A small helicopter's petrol tank, a plastic box 104 mm wide, 200 long and 91 high with all edges rounded by 12 mm, must not rattle or chafe against the metal round it: cross bars with faces 12 mm wide and 110 long, two side plates and a gear case, each 3 mm away. Seven pads hold the tank, which weighs about 1.5 kg full and rests on two of them, and two more fix a 70 g radio receiver with a base of 56 x 80 mm to a flat plate of 56 x 84 mm. The engine shakes everything at about 150 Hz, and 900 pads are needed a year.

One pad should serve all nine places, so the narrowest seat sets each size. The bars are 12 mm wide, and so is the pad. Across the tank the flat between the rounded edges is 104 − 2 × 12 = 80 mm, so the pad is 80 mm long; that also matches the receiver's length.

It is 4 mm thick, so that the 3 mm gap squeezes it by a quarter. A 3 mm pad would only fill the gap: the tank's weight would press down the two pads under it, the one above would come loose, and every tolerance on the loose side would add play. Whether the tank stays quiet at the loose end of the tolerances is to be tested. On the two pads under it, the tank's weight adds 15 / (2 × 80 × 12) = 0.008 MPa to the squeeze, which soft foam bears easily.

I cut it from closed-cell nitrile foam sheet, which doesn't soak up spilt petrol, with adhesive on both faces. It sticks to the metal before the tank goes in, and the receiver needs no screws. Toward the tank the liner stays on, so that the tank slides into place. The 2 mm corner radii leave no sharp tips to peel.

The part in CadQuery (millimetres):

```python
"""Foam pad."""

import cadquery as cq

PAD = (80, 12, 4)  # as cut; the gap round the tank squeezes it to 3


def make_foam_pad():
    return (
        cq.Workplane("XY")
        .box(*PAD, centered=(True, True, False))
        .edges("|Z")
        .fillet(2)
    )


result = make_foam_pad()
```
